Half of a toy robot's right arm, on the side toward the body. The arm ends in a hammer that children will bang on tables. 100,000 a year.

Datum is the forearm's axis straight below the shoulder; "up" runs along the upper arm, which leans in by 13.5 degrees.
- Hammer head: a cup 27 mm across, its back face 38 mm ahead. It has a round socket, 10.1 mm wide and 4 deep, and gets glued on.
- Shoulder: clamps the root between upright faces 9.3 mm apart, 12.4 and 3.1 mm nearer the body than the datum; a 4.6 mm post passes through level, 42 mm up. Its ball is open below, 12.8 mm wide for the arm and 24 mm for the mock strut.
- Outer half: screw posts 4.6 mm thick at the split plane, 2.2 mm behind and 3.4 up, and 11.5 mm ahead on the axis, for 2.3 mm tapping screws with 4.4 mm heads. It also has 3.5 mm sockets 22 and 34 mm up, at least 3 mm deep.

A 70 N pull sideways on the forearm is the test load. No screws may show from outside.

Two things load this half: blows on the hammer and the sideways pull.

For the blows, the barrel steps from 14.4 mm down to a 10 mm spigot at the cup's back face. The cup rests on that step, so a blow goes into the barrel and not into the glue. The spigot is split between the halves, and the glued cup holds them together at the front.

For the pull, the upper arm's front and back walls thicken from 1.4 to nearly 3 mm toward the shoulder, and from 30 to 37 mm up the arm is solid. Two pegs, 3.4 mm thick and 2.6 long, enter the outer half's sockets and carry the shear between the halves. A rib joins them. Each peg is cored from its tip, against sink marks.

It is moulded in ABS. Both screw heads lie in wells on this side, facing the body. The wells' mouths centre the outer half's posts.

The model, in build123d:

```python
"""Hammer inner arm."""

import math
from functools import cache
from build123d import *

X, Y, Z = Vector(1, 0, 0), Vector(0, 1, 0), Vector(0, 0, 1)
WALL = 1.5
EDGE = 0.9  # default radius of a faceted body's edges; the arm's have 0.8
DRAFT = math.tan(math.radians(1))
BOSS_DRAFT = math.tan(math.radians(0.6))
PILOT_D, CLEAR_D, POST_D, WELL_D, WELL_BORE, WELL_FLOOR, SPIGOT = 1.8, 2.5, 4.6, 6.8, 4.8, 1.4, 0.8
ARM_X, ARM_DROP, ARM_TILT = 49.6, 40.3, 13.5
ARM_RISE = ARM_DROP / math.cos(math.radians(ARM_TILT))
UPPER_ARM = dict(about=(0, 0, 24), twin=False, front=[(0, 31.9), (7.4, 30), (7.4, 19), (5, 15), (-5, 15), (-7.2, 19), (-7.2, 30.4), (0, 31.9)],
                 top=[(3.4, -6.2), (7.4, -3.6), (7.4, 4), (4.5, 6.2), (-4.5, 6.2), (-7.2, 4), (-7.2, -3.6), (-3.4, -6.2), (3.4, -6.2)])
ROOT_X, ROOT_Z, ROOT_SOLID, ARM_RIB, ARM_PEGS, ARM_PEG_D = (37.2, 46.5), (26, 47.4), 37.2, 1.2, ((22, 6.6), (34, 3.2)), 3.4
ARM_TAPER = [(6.2, 20), (4.6, 32)]  # the front and back walls thicken toward the root
ROOT_SIDES = [[((x - ARM_X) / math.cos(math.radians(ARM_TILT)) + z * math.tan(math.radians(ARM_TILT)), z) for z in ROOT_Z] for x in ROOT_X]
ROOT = dict(about=(1, 0, 42), twin=False, top=[(3.4, -6), (7.2, -3.5), (7.2, 3.9), (4.4, 6), (-4.4, 6), (-7, 3.9), (-7, -3.5), (-3.4, -6), (3.4, -6)],
            front=[*ROOT_SIDES[0], *ROOT_SIDES[1][::-1], ROOT_SIDES[0][0]])
ROOT_HOLES = [ARM_RISE - (x - ARM_X + ARM_DROP * math.tan(math.radians(ARM_TILT))) * math.sin(math.radians(ARM_TILT)) for x in (ROOT_X[0] + WALL / 2, ROOT_X[1] - WALL / 2)]
ARM_PAD = dict(about=(6, 0, 24), twin=False, front=[(2, 31.3), (9.6, 29.3), (9.8, 18.6), (7, 16.4), (2, 16)], top=[(2, -5), (9.8, -4.2), (9.8, 4.6), (2, 5.6), (2, -5)])
ELBOW, ELBOW_R, ELBOW_X, ELBOW_LUG = (2.2, 3.4), 8, 13.2, (9.4, 13)
STRUT = [(-8.2, 31), (-16.4, 9)]
HAMMER_BARREL = [(0, 8), (5.5, 8), (7.6, 5), (7.6, -18), (11.6, -18.6), (12.9, -20.4), (12.9, -22.4), (11, -23), (11, -25), (9.4, -25.4), (9.4, -27.4), (7.2, -28), (7.2, -37.8), (5, -38), (5, -41.7), (0, -42)]  # (radius, y)
HAMMER_ROOM = [(0, 6.6), (4.8, 6.6), (6.2, 4.5), (6.2, -19.7), (10.4, -20.1), (10.4, -21.7), (8, -24), (5.8, -26.8), (5.8, -36.4), (3.6, -36.6), (3.6, -40.3), (0, -40.6)]
COLLAR_Y = -38
WRIST_Y = -32
WRIST_D = 8
WRIST_KEY = [(1.6, 3.2), (1, 5.3), (-1, 5.3), (-1.6, 3.2)]
CLAW_BARREL = [(0, 8), (5.5, 8), (7.6, 5), (7.6, -4), (9.4, -6), (9.4, -26), (8, -27), (8, WRIST_Y + 0.4), (0, WRIST_Y)]
CLAW_ROOM = [(0, 6.6), (4.8, 6.6), (6.2, 4.5), (6.2, -4.6), (8, -6.6), (8, -25.2), (6.6, -26.2), (6.6, WRIST_Y + 1.85), (0, WRIST_Y + 1.45)]
FOREARM_SCREW = (-11.5, 0)


def cut(*tools):
    add(list(tools), mode=Mode.SUBTRACT)


def on_x(point, x=0):
    return Vector(x, *point)


def plane_of(points, about):
    """The plane through three points, facing away from about."""
    a, b, c = map(Vector, points)
    normal = (b - a).cross(c - a).normalized()
    return Plane(a, z_dir=normal if normal.dot(a - Vector(about)) > 0 else -normal)


def faceted(body, pull, seam=0.0, inset=0.0, edge=EDGE, proud=0.0):
    """A convex body of flat faces with rounded edges, drafted along pull from the seam; inset moves every face inward, proud outward."""
    about, faces = Vector(body["about"]), [[Vector(p) for p in face] for face in body.get("bevels", ())]
    for view, place, along in (("front", lambda p: Vector(p[0], 0, p[1]), Y), ("side", on_x, X), ("top", Vector, Z)):
        line = [place(p) for p in body.get(view, ())]
        faces += [[a, b, a + along] for a, b in zip(line, line[1:])]
    planes = [(p.origin, p.z_dir) for p in (plane_of(face, about) for face in faces)]
    planes += [(Vector(p), Vector(p).normalized() * math.copysign(1, (Vector(p) - about).dot(Vector(p)))) for p in body.get("ends", ())]
    if body.get("twin", True):
        planes += [(Vector(-p.X, p.Y, p.Z), Vector(-n.X, n.Y, n.Z)) for p, n in planes if abs(n.X) > 1e-6]
    radius = 0 if inset else edge
    solid = Solid.make_box(200, 200, 200, Plane(about - Vector(100, 100, 100)))
    for point, normal in planes:
        if abs(normal.dot(pull)) < DRAFT:
            across = (normal - pull * normal.dot(pull)).normalized()
            slide = pull - normal * normal.dot(pull)
            point += slide * ((seam * sum(pull) - point.dot(pull)) / slide.dot(pull))
            normal = (across + pull * DRAFT).normalized()
        point -= normal * (inset + radius)
        if max((Vector(v) - point).dot(normal) for v in solid.vertices()) > 0.02:
            solid = solid.split(Plane(point, z_dir=normal), Keep.BOTTOM)
    return solid.offset_3d([], radius + proud, kind=Kind.ARC) if radius else solid


def block(x, y, z):
    """A box between two values along each axis."""
    (x0, x1), (y0, y1), (z0, z1) = sorted(x), sorted(y), sorted(z)
    return Solid.make_box(x1 - x0, y1 - y0, z1 - z0, Plane((x0, y0, z0)))


def rod(a, b, d, d_end=None):
    """A cylinder or cone from a to b."""
    a, b = Vector(a), Vector(b)
    plane = Plane(a, z_dir=b - a)
    return Solid.make_cylinder(d / 2, (b - a).length, plane) if d_end in (None, d) else Solid.make_cone(d / 2, d_end / 2, (b - a).length, plane)


def ball(centre, d):
    return Plane(centre, z_dir=(1, 2, 0.5)) * Solid.make_sphere(d / 2)


def turned(profile, origin, axis, seam=None):
    """The profile (radius, height) revolved about the axis through origin."""
    plane = Plane(origin, x_dir=seam, z_dir=axis)
    return Solid.revolve(Face(Wire.make_polygon([plane.from_local_coords((r, 0, h)) for r, h in profile])), 360, Axis(origin, axis))


def narrowed(outline, by):
    """An outline with every side moved inward."""
    points = [Vector(p) for p in outline]
    sides = list(zip(points, points[1:] + points[:1]))
    turn = math.copysign(1, sum(a.cross(b).Z for a, b in sides))
    inward = [Z.cross(b - a).normalized() * turn for a, b in sides]
    return [tuple(p + (m + n) * (by / (1 + m.dot(n))))[:2] for p, m, n in zip(points, inward[-1:] + inward, inward)]


def prism(view, outline, start, end, draft=0.0):
    """An outline in the "front", "side" or "top" view, extruded from start to end; draft narrows it on the way."""
    place = {"front": lambda p, t: (p[0], t, p[1]), "side": lambda p, t: (t, *p), "top": lambda p, t: (*p, t)}[view]
    near, far = [place(p, start) for p in outline], [place(p, end) for p in narrowed(outline, abs(end - start) * draft)]
    sides = [[near[k - 1], near[k], far[k], far[k - 1]] for k in range(len(near))]
    return Solid(Shell([Face(Wire.make_polygon(face)) for face in (near, far, *sides)])).fix()


def box2(a, b):
    return [(a[0], b[0]), (a[1], b[0]), (a[1], b[1]), (a[0], b[1])]


def both_sides(half):
    return [*half, *[(-x, z) for x, z in reversed(half)]]


def strip(a, b, width):
    """The outline of a straight band from a to b."""
    side = Z.cross(Vector(b) - Vector(a)).normalized() * (width / 2)
    return [(p[0] + s * side.X, p[1] + s * side.Y) for p, s in ((a, 1), (b, 1), (b, -1), (a, -1))]


def fused(solids):
    return solids[0].fuse(*solids[1:]) if len(solids) > 1 else solids[0]


def post(at, way, length):
    """The boss that a screw cuts into, from its mouth to the wall."""
    return rod(at, Vector(at) + way * length, POST_D, POST_D + 2 * length * BOSS_DRAFT)


def pilot_hole(at, way, depth):
    return turned([(0, -0.1), (PILOT_D / 2 + 0.4, -0.1), (PILOT_D / 2 + 0.02, 0.4), (PILOT_D / 2 + 0.02 - depth * BOSS_DRAFT, depth), (0, depth)], at, way)


def well(at, way, length):
    """The tube that takes a screw's head and centres its post."""
    return rod(Vector(at) + way * SPIGOT, Vector(at) - way * length, WELL_D, WELL_D + 2 * length * BOSS_DRAFT)


def well_mouth(at, way):
    r = POST_D / 2 + 0.08
    return turned([(0, -WELL_FLOOR - 0.1), (CLEAR_D / 2, -WELL_FLOOR - 0.1), (CLEAR_D / 2, 0), (r, 0), (r, SPIGOT - 0.3), (r + 0.4, SPIGOT + 0.1), (0, SPIGOT + 0.1)], at, way)


def well_bore(at, way, length):
    return rod(Vector(at) - way * WELL_FLOOR, Vector(at) - way * length, WELL_BORE, WELL_BORE + 2 * length * BOSS_DRAFT)


def elbow_boss(side, inset=0.0):
    way = X.rotate(Axis.Y, ARM_TILT / 2) * side
    return turned([(0, -2), (ELBOW_R + 1 - inset, -2), (ELBOW_R - 0.5 - inset, ELBOW_X - 4 - 0.3 * inset), (ELBOW_R - 3.4 - 0.6 * inset, ELBOW_X - inset), (0, ELBOW_X - inset)], on_x(ELBOW), way, Y)


@cache
def arm_skin(hammer, side, inset=0.0):
    """The outer body of an arm's half; with an inset, the room in it."""
    barrel, room = (HAMMER_BARREL, HAMMER_ROOM) if hammer else (CLAW_BARREL, CLAW_ROOM)
    neck = [(0, 2), (6.2 - inset, 2), (6.2 - inset, 10.6), *([] if inset else [(7, 10.9), (7, 12.2), (6.2, 12.5), (6.2, 13), (6.8, 13.3), (6.8, 14.3), (5.6, 14.8)]), (5.6 - inset, 18), (0, 18)]
    taper, plug = (dict(side=both_sides(ARM_TAPER)), dict(ends=[(0, 0, ROOT_SOLID - inset)])) if inset else ({}, {})
    bodies = [faceted(body, X * side, 0, inset, 0.8) for body in (UPPER_ARM | taper, ROOT | plug, ARM_PAD | taper)[:2 + (side > 0)]]
    return fused([*bodies, turned(room if inset else barrel, (0, 0, 0), Y, X * -side), turned(neck, (0, 0.4, 0), Z, X * -side), elbow_boss(side, inset)])


def arm_half(hammer, side):
    way, room = X * side, arm_skin(hammer, side, WALL - 0.1)
    with BuildPart() as half:
        add(arm_skin(hammer, side))
        # Lug behind the elbow, and the mock struts
        add([prism("side", [(3, 7), (12.2, 7), (13.2, 16.4), (4, 17)], -side, side * 5.6, 0.05), rod(on_x(ELBOW_LUG, side * 3), on_x(ELBOW_LUG, side * 6.4), 6, 5.4)])
        if side > 0:
            add(prism("side", strip((-5.6, 29), (-3.8, 16), 1.4), 2, 5.9, DRAFT))  # rib down the upper arm
        if hammer:
            add([prism("side", strip(*STRUT, 4.2), -side, side * 2.4, 0.22), prism("side", [(-3, 6), (-3, 29), (-8, 29), (-16, 6)], -side, side * 1.1)])
            add([rod((side * 6.8, y0, z), (side * 6.8, y1, z), d) for z in (2.6, -2.6) for y0, y1, d in ((-4, -10, 3.6), (-9.8, -18.8, 2.6))])
            add([prism("side", box2((COLLAR_Y + 0.4, -26.6), z), 0, side * 10, DRAFT) & rod((0, -20, 0), (0, -40, 0), 17.2) for z in ((-1.3, 1.3), (3.8, 5.8), (-5.8, -3.8))])
        else:
            top, eye = (-7, 27), (-18.6, 12.2)
            middle = tuple((a + b) / 2 for a, b in zip(top, eye))
            add([rod(on_x(top), on_x(middle), 5.4), rod(on_x(middle), on_x(eye), 3.6), ball(on_x(top), 5.6), rod(on_x(eye, -side), on_x(eye, side * 4.2), 6.6, 6.2), prism("side", [(-3, 6), (-3, 26), (-6.6, 26), (-21, 8.4)], -side, side * 1.1)])
            add(rod((side * 5.6, -16, 0), (side * 10.2, -16, 0), 13.4, 12.4))
        cut(room, block((0, -side * 30), (-60, 30), (-30, 60)))
        # Dimples, grille and mock bearings
        axis = X.rotate(Axis.Y, ARM_TILT / 2) * side
        cut(rod(on_x(ELBOW_LUG, side * 5.6), on_x(ELBOW_LUG, side * 7), 3, 3.6), prism("side", box2((7.8, 11.5), (10.4, 15.2)), -side, side * 4.2, DRAFT))
        if side > 0:
            cut(*[rod((9.1, y, z), (11, y, z), 2.5, 2.9) for y in (-1.6, 2) for z in (20.6, 23.9, 27.2)], rod(on_x(ELBOW) + axis * (ELBOW_X - 0.6), on_x(ELBOW) + axis * (ELBOW_X + 0.4), 5, 6.4))
        if not hammer:
            cut(*[block((side * 9.7, side * 12), (y - 0.4, y + 0.4), (-6, 6)) & rod((0, -16, 0), (side * 13, -16, 0), 10.4) for y in (-16 + 1.6 * k for k in range(-2, 3 if side > 0 else 1))])
            cut(rod((0, WRIST_Y - 1, 0), (0, WRIST_Y + 3, 0), WRIST_D + 0.06), prism("front", narrowed(WRIST_KEY, -0.05), WRIST_Y - 1, WRIST_Y + 3))
        # Screws from the inner side, pegs, and the hole for the shoulder's post
        clip = room.moved(Location(way * 0.5)) + block((-1, 1), (-30, 20), (-10, 30))
        spots = [on_x(p) for p in (ELBOW, FOREARM_SCREW)]
        if side > 0:
            add([post(at, X, 14) & clip for at in spots])
            cut(*[pilot_hole(at, X, depth) for at, depth in zip(spots, (10, 5.6))])
        else:
            add([well(at, X, 14) & clip for at in spots])
            cut(*[well_bore(at, X, 16) for at in spots])
            cut(*[well_mouth(at, X) for at in spots])
        z = ARM_PEGS[0][0]
        rib = prism("side", box2((-ARM_RIB / 2, ARM_RIB / 2), (z, ARM_PEGS[1][0] - 1)), 0, side * 12, -BOSS_DRAFT)
        add((rod((0, 0, z), (side * 12, 0, z), ARM_PEG_D + 2, ARM_PEG_D + 2.3) + rib) & arm_skin(hammer, side, WALL / 2))
        if side > 0:
            cut(*[turned([(0, -0.1), (ARM_PEG_D / 2 + 0.4, -0.1), (ARM_PEG_D / 2 + 0.14, 0.3), (ARM_PEG_D / 2 + 0.07, depth), (0, depth)], (0, 0, z), X) for z, depth in ARM_PEGS])
        else:
            add([turned([(0, 0), (ARM_PEG_D / 2, 0), (ARM_PEG_D / 2, 2.3), (ARM_PEG_D / 2 - 0.3, 2.6), (0, 2.6)], (0, 0, z), X) for z, _ in ARM_PEGS])
            cut(*[rod((3, 0, z), (-min(depth, 5), 0, z), 1.6, 1.4) for z, depth in ARM_PEGS])
        z = ROOT_HOLES[side > 0]
        cut(rod((0, 0, z), (side * 9, 0, z), POST_D + 0.75))
    return half.part


shape = arm_half(True, -1)

with BuildPart() as piece:
    add(shape.mirror(Plane.YZ))

result = piece.part
```
